Two flyweights sense the speed of an injection pump, and this carrier fixes them to the end of the pump's camshaft, which turns at up to 975 rpm in oil. From a shoulder on the shaft, the seat is 19.99 mm across and 30 mm long, with a 5 mm cross hole at 15 mm; the weights, 32 mm wide, hang on 5 mm pins 45 mm long, parallel to that hole, 39.5 mm from the shoulder and 26 mm to each side of the axis, and as they tip about 10° each way their toes come within 31 mm of the shoulder. Between the weights a 30 mm flange slides along the axis, its near face 40 to 46 mm from the shoulder, each weight pulls outward with about 55 N while its toe pushes the flange away from the shoulder with about 69 N, all that turns must stay within 96 mm across, and 80 carriers are needed a year.

The weights must swing freely but turn with the shaft, so their pins need support at both ends and a stiff hub behind them.

The hub fills the 30 mm seat and stops against the shoulder. A 5 mm cross pin drives it.

Beyond the hub, a 32.4 mm slot leaves ears 6.3 mm thick on both sides of each weight, with 0.2 mm of play a side. The load is light: pull and push, square to each other, make √(55² + 69²) = 88 N on each pin, and 88 / (2 x 6.3 x 5) = 1.4 MPa in the pin holes. The slot's floor lies level with the end of the seat, 1 mm clear of the toes. A 38 mm gap between the two pairs of ears lets the sliding flange in with 4 mm to spare on each side.

I mill it from C45 flat bar. The pin holes are reamed before the slot is cut, so each pair of ears stays in line. The corners sweep 80 mm, inside the 96 mm allowed.

The model, in build123d:

```python
"""Weight carrier. The shaft's axis is y; its shoulder lies at y = 830, and the weights hang toward -y."""

import math
from build123d import *

X, Y, Z = Vector(1, 0, 0), Vector(0, 1, 0), Vector(0, 0, 1)
ADD = Mode.ADD
CUT = Mode.SUBTRACT


def about(middle, size):
    return (middle - size / 2, middle + size / 2)


def facing(point, way):
    """A place whose z points along way."""
    return Location(Plane(origin=point, z_dir=way))


def route(points, radii, closed=False):
    """Straight lines through the points, each corner rounded to its radius."""
    points, corners = [Vector(p) for p in points], []
    for k, (p, r) in enumerate(zip(points, radii)):
        if not r or not closed and k in (0, len(points) - 1):
            corners.append((p, None, p))
            continue
        a, b = (points[k - 1] - p).normalized(), (points[(k + 1) % len(points)] - p).normalized()
        half = math.acos(a.dot(b)) / 2
        corners.append((p + a * (r / math.tan(half)), p + (a + b).normalized() * (r / math.sin(half) - r), p + b * (r / math.tan(half))))
    edges = []
    for k, (start, middle, end) in enumerate(corners):
        following = corners[(k + 1) % len(corners)][0]
        if middle is not None:
            edges.append(Edge.make_three_point_arc(start, middle, end))
        if (closed or k < len(corners) - 1) and (following - end).length > 1e-6:
            edges.append(Edge.make_line(end, following))
    return Wire(edges)


def outline(corners):
    """A sketch from corners (u, v) or (u, v, radius)."""
    if sum(a[0] * b[1] - b[0] * a[1] for a, b in zip(corners, [*corners[1:], corners[0]])) < 0:
        corners = corners[::-1]
    return Sketch([Face(route([c[:2] for c in corners], [c[2] if len(c) > 2 else 0 for c in corners], True))])


def mirrored(half):
    """The corners of an outline that is symmetric about u = 0."""
    return [*half, *[(-c[0], *c[1:]) for c in half[::-1]]]


def prism(axis, sketches, span, mode=ADD):
    """Extrudes sketches over a span of "x" (drawn in y, z), "y" (drawn in x, z) or "z" (drawn in x, y); or over each of several spans."""
    plane, way = {"x": (Plane.YZ, X), "y": (Plane.XZ, Y), "z": (Plane.XY, Z)}[axis]
    spans = span if isinstance(span, list) else [span]
    faces = [f for s in (sketches if isinstance(sketches, list) else [sketches]) for f in s.faces()]
    extrude([Pos(way * min(s)) * (plane * f) for s in spans for f in faces], max(spans[0]) - min(spans[0]), dir=way, mode=mode)


def pad(xs, ys, zs, r=0, mode=ADD):
    """A block with all its edges rounded to r."""
    low = Vector(min(xs), min(ys), min(zs))
    block = Solid.make_box(*(Vector(max(xs), max(ys), max(zs)) - low), Plane(low))
    add(block.fillet(r, block.edges()) if r else block, mode=mode)


def boss(places, way, d, length, mode=ADD):
    extrude([facing(p, way) * Face(Wire.make_circle(d / 2)) for p in (places if isinstance(places, list) else [places])], length, dir=way, mode=mode)


def bore(places, way, d, depth):
    boss(places, way, d, depth, CUT)


class Holes:
    """Like holes, sunk from the places along way: drilled, bored to a fit or a flat floor, or tapped with a pitch; lead is a chamfer at the mouth, at taper degrees to the axis."""

    def __init__(self, places, way, d, depth, bored=False, pitch=0, lead=0, taper=45):
        self.places = [Vector(p) for p in (places if isinstance(places, list) else [places])]
        self.way, self.d, self.depth, self.bored, self.pitch, self.lead = way.normalized(), d, depth, bored, pitch, lead
        self.slope = round(math.tan(math.radians(taper)), 6)


def sink(holes):
    add([Solid.make_cylinder(h.d / 2, h.depth, Plane(p, z_dir=h.way)) for h in holes for p in h.places], mode=CUT)
    if leads := [Solid.make_cone(h.d / 2 + h.lead, h.d / 2 - 1, (h.lead + 1) / h.slope, Plane(p, z_dir=h.way)) for h in holes if h.lead for p in h.places]:
        add(leads, mode=CUT)


WEIGHT_R = 26
WEIGHT_Y = 790.5
WEIGHT_W = 32
CARRIER_Y = (783, 800, 830)
CARRIER_W = 45
CARRIER_BORE = 20
CARRIER_PIN = Holes((0, sum(CARRIER_Y[1:]) / 2, CARRIER_W / 2), -Z, 5, CARRIER_W, bored=True)
WEIGHT_PINS = Holes([(s * WEIGHT_R, WEIGHT_Y, CARRIER_W / 2) for s in (1, -1)], -Z, 5, CARRIER_W, bored=True)

ears, back, front = CARRIER_Y
with BuildPart() as carrier:
    prism("z", outline(mirrored([(19, back, 6.5), (19, ears, 2), (33, ears, 2), (33, back + 5, 4), (17, front, 4)])), about(0, CARRIER_W))
    pad((-40, 40), (ears, back), about(0, WEIGHT_W + 0.4), mode=CUT)
    bore((0, back, 0), Y, CARRIER_BORE, front - back)
    sink([WEIGHT_PINS, CARRIER_PIN])

result = carrier.part
```
